Position everything from the face of the motor's flange. The motor's shaft is 24 mm in diameter and ends at 55 mm. It has a shoulder at 6 mm, a key 8 mm wide and 7 mm high, and an M8 thread in its end.

The wheel to be driven sits much farther out. Its teeth run from 100 to 118 mm. It has 76 teeth of module 2, at 20 degrees pressure angle, and its axis is 100 mm from the motor's. Your gear carries the drive across that gap, for a robot's wrist roll. On the way it passes a second wheel of the same size on the same axis, with its teeth from 70 to 88 mm.

Peak torque is 19.3 N m in both directions, at up to 3,500 rpm, in fluid grease. Backlash shows at the tool, so keep it small. 100 a year.

Centres of 100 mm and 76 teeth of module 2 leave 24 teeth. The problem is the 45 mm between the shaft's end and the teeth.

A separate extension would add a joint that can run out. I make gear and sleeve in one: a 40 mm hub from the shoulder at 6 mm out to 118 mm, with teeth over the last 18 mm. The tooth force is 19.3 / 0.024 = 800 N. At the shaft's end it bends the hub with under 10 MPa. The motor's shaft takes more: with the 20 degree pressure angle the force is 860 N, and 103 mm from the shoulder it bends the 24 mm shaft there with 65 MPa. Before the motor is ordered, check this overhung load against the radial load that its data sheet allows. That one is given for a point on the shaft, and the middle of the teeth lies 54 mm past the shaft's end, so compare what each puts on the motor's front bearing, not the bare forces.

The hub is smaller than the 43 mm root circle, so the hob runs out freely. It also clears the tips of the second wheel, 78 mm from their axis, by 2 mm. The 24 mm bore and its keyway go right through, which suits grinding and broaching and lets a long M8 screw pull the gear onto the shoulder. Over the keyway 4.7 mm of hub remains.

The steel is 16MnCr5, case-hardened after hobbing, with the bore ground last. Teeth are thinned by 0.12 mm for backlash.

The model, in CadQuery:

```python
"""Roll pinion."""

from math import acos, cos, degrees, pi, radians, sin, tan
import cadquery as cq

BACKLASH = 0.12
KEY_WIDE, KEY_HIGH, KEY_SUNK = 8, 7, 4  # DIN 6885
SERVO_SHAFT = 24
SHAFT_SHOULDER = 6
WRIST_MODULE = 2
UPPER_PINION = 24
GEAR_FACE = 18
MOTOR_PLATE_THICK = 20
ROLL_PLANE = 80
HUB = 40
CHAMFER = 0.5


def polar(r, angle):
    return r * cos(radians(angle)), r * sin(radians(angle))


def flank(module, teeth):
    """(radius, half the tooth's angle) up a 20 degree involute, from root to tip."""
    pitch_r = module * teeth / 2
    base, root, tip = pitch_r * cos(radians(20)), pitch_r - 1.25 * module, pitch_r + module
    involute = lambda r: tan(acos(base / r)) - acos(base / r)
    half = lambda r: degrees((pi * module / 2 - BACKLASH) / (2 * pitch_r) + involute(pitch_r) - involute(max(r, base)))
    return [(r, half(r)) for r in (root + (tip - root) * k / 5 for k in range(6))]


def tooth_gaps(module, teeth, low, high):
    rise = flank(module, teeth)
    near = [polar(r, half) for r, half in rise]
    far = [polar(r, 360 / teeth - half) for r, half in rise]
    tip, tip_half = rise[-1]
    gap = (
        cq.Workplane("XY", origin=(0, 0, low))
        .moveTo(*near[0])
        .spline(near[1:], includeCurrent=True)
        .lineTo(*polar(tip + module, tip_half))
        .lineTo(*polar(tip + module, 360 / teeth - tip_half))
        .lineTo(*far[-1])
        .spline(far[-2::-1], includeCurrent=True)
        .close()
        .extrude(high - low)
        .val()
    )
    return cq.Workplane("XY").polarArray(0, 0, 360, teeth).eachpoint(lambda loc: gap.moved(loc))


low = MOTOR_PLATE_THICK + ROLL_PLANE
high = low + GEAR_FACE
bore_r = SERVO_SHAFT / 2
hub_r = HUB / 2
tip_r = WRIST_MODULE * (UPPER_PINION + 2) / 2

# The turned blank, every outer corner chamfered
wheel = (
    cq.Workplane("XZ")
    .polyline([
        (bore_r + CHAMFER, SHAFT_SHOULDER),
        (hub_r - CHAMFER, SHAFT_SHOULDER),
        (hub_r, SHAFT_SHOULDER + CHAMFER),
        (hub_r, low),
        (tip_r - CHAMFER, low),
        (tip_r, low + CHAMFER),
        (tip_r, high - CHAMFER),
        (tip_r - CHAMFER, high),
        (bore_r + CHAMFER, high),
        (bore_r, high - CHAMFER),
        (bore_r, SHAFT_SHOULDER + CHAMFER),
    ])
    .close()
    .revolve(360, (0, 0, 0), (0, 1, 0))
)

wheel = wheel.cut(tooth_gaps(WRIST_MODULE, UPPER_PINION, low, high))

keyway_top = bore_r - KEY_SUNK + KEY_HIGH + 0.3
keyway = cq.Workplane("XY", origin=(0, 0, SHAFT_SHOULDER)).box(
    keyway_top, KEY_WIDE, high - SHAFT_SHOULDER, centered=(False, True, False)
)

result = wheel.cut(keyway)
```
